We need a hinge pin for the knuckles of a prosthetic hand that goes in without tools and stays in. Five are fitted and one is packed as a spare, so 1,200 a year.

The pin joins a 6.4 mm tongue to two lugs, 7.0 mm apart. All bores are 4.7 mm. Take the seat for the pin's head, in the first lug, as datum. The recess there is 5.9 × 4.1 mm with rounded corners, its long side square to the finger. The far lug ends 11.1 mm from the datum, in a round recess of 5.9 mm diameter. Two keyways, 5.4 mm across and 1.9 mm wide, run through the first lug and the tongue but not through the far lug.

At full effort the cord pulls the finger against the pin with 50 N, along the finger. Bores may come out 0.2 mm small.

A one-piece snap pin does this without a screw or a tool. It is printed solid in PETG, which is tough enough to flex, and lies on one of its two flats so that the prongs bend along the layers.

The 4.4 mm shank has 0.3 mm of play in the bores. The head, 5.6 × 3.8 mm, fits the keyed recess and fixes the pin's angle. The slit then lies along the pull, and both prongs take it edgewise. At the far lug the slit section is about 9 mm², so half of 50 N gives 2.8 MPa in shear.

The barbs are 5.3 mm across and slide freely through the keyways, so they snap only through the last lug. There each catches 0.3 mm. The 1.4 mm slit lets each prong close by 0.7 mm, enough for a bore that is 0.2 mm small. The barbs start 11.4 mm from the head, 0.3 mm beyond the lug, so that they can open fully.

The part in CadQuery (millimetres):

```python
"""Slim pin."""

import cadquery as cq

SLIM_PIN = dict(d=4.4, flats=3.8, head=5.6, head_t=1.6, corner=1.2, grip=11.4, barb=5.3, barb_l=1.6, barb_w=1.6, tip=3.9, slit=1.4, slit_l=6.6)


def snap_pin(d, flats, head, head_t, corner, grip, barb, barb_l, barb_w, tip, slit, slit_l):
    """A slit pin along Y with two flats and a barb on each prong; the underside of its head is at the origin."""
    length = grip + barb_l
    barbs = (
        cq.Workplane("XY")
        .moveTo(tip / 2, length)
        .lineTo(0, length)
        .lineTo(0, grip)
        .lineTo(barb / 2, grip)
        .lineTo(barb / 2, grip + barb_l / 5)
        .sagittaArc((tip / 2, length), -(barb - tip) / 14)
        .close()
        .revolve(360, (0, 0, 0), (0, 1, 0))
        .intersect(cq.Workplane("XY").box(2 * head, 3 * length, barb_w))
    )
    shank = (
        cq.Workplane("XY")
        .polyline([(0, 0), (d / 2, 0), (d / 2, grip + barb_l / 4), (tip / 2 - 0.1, length), (0, length)])
        .close()
        .revolve(360, (0, 0, 0), (0, 1, 0))
    )
    pin_head = cq.Workplane("XZ").rect(head, flats).extrude(head_t).edges("|Y").fillet(corner)
    slot = cq.Workplane("XY").center(0, length).slot2D(2 * slit_l, slit, 90).extrude(flats, both=True)
    return (
        barbs.union(shank)
        .intersect(cq.Workplane("XY").box(2 * head, 3 * length, flats))
        .union(pin_head)
        .cut(slot)
    )


result = snap_pin(**SLIM_PIN)
```
